A racing drone's pilot steers by a nose camera that is clamped between two side pieces. This is the side piece.

From a datum on the floor, midway between two upright posts:
- The posts are 5 mm across, 33 mm apart fore and aft, and stand between two plates 25 mm apart.
- The camera's flat side lies 4.5 mm inboard of the line through the posts.
- One M2 x 8 screw with a 0.3 mm washer clamps the camera, 9 mm above the floor and midway between the posts. The camera's thread is 5 mm deep.
- The pilot slackens the screw, tilts the camera by hand and tightens it again.
- The camera weighs 15 g and sees up to eight times gravity.
- The same piece must fit left and right.
- Quantity: 500 a year.

Eight times gravity on 15 g is 1.2 N, shared by two pieces, so strength decides little. Fit on the posts and a flat clamping face matter more. Filament printing in PETG is enough for that at 500 a year.

Two sleeves, 9 mm across, slip over the posts with 5.3 mm bores. They are 25 mm high, as tall as the gap, so the plates keep the part in place and it needs no screws of its own. It is printed upright so that the bores come out round.

A 4 mm web joins the sleeves. Its inboard face lies 4.5 mm from the line of the posts, level with the sleeves' outsides, so the camera's side meets one flat surface. With the washer, the M2 x 8 screw reaches 3.7 mm into the camera and doesn't bottom in the 5 mm thread. The part is symmetrical fore and aft, so turned half round it serves the other side.

The part in FreeCAD (millimetres):

```python
"""Camera bracket. Two sleeves for the nose standoffs, and a web that the camera is clamped to."""

import math
import FreeCAD as App
import Part
from FreeCAD import Vector

TUBE = 25
M2_HOLE = 2.4
NOSE_PITCH = 33
CAMERA_RISE = 9
BRACKET_D, BRACKET_BORE, BRACKET_WEB = 9, 5.3, 4

r = BRACKET_D / 2
y = NOSE_PITCH / 2
web_x = BRACKET_WEB - r  # inner side of the web
web_y = y - math.sqrt(r**2 - web_x**2)  # where it meets the sleeves

outline = Part.Wire([
    Part.LineSegment(Vector(-r, y, 0), Vector(-r, -y, 0)).toShape(),
    Part.Arc(Vector(-r, -y, 0), Vector(r, -y, 0), Vector(web_x, -web_y, 0)).toShape(),
    Part.LineSegment(Vector(web_x, -web_y, 0), Vector(web_x, web_y, 0)).toShape(),
    Part.Arc(Vector(web_x, web_y, 0), Vector(r, y, 0), Vector(-r, y, 0)).toShape(),
])
bracket = Part.Face(outline).extrude(Vector(0, 0, TUBE))

for side in (-1, 1):
    bracket = bracket.cut(Part.makeCylinder(BRACKET_BORE / 2, TUBE + 2, Vector(0, side * y, -1)))
bracket = bracket.cut(
    Part.makeCylinder(M2_HOLE / 2, BRACKET_D + 2, Vector(-r - 1, 0, CAMERA_RISE), Vector(1, 0, 0))
)

result = bracket
Part.show(result)
```
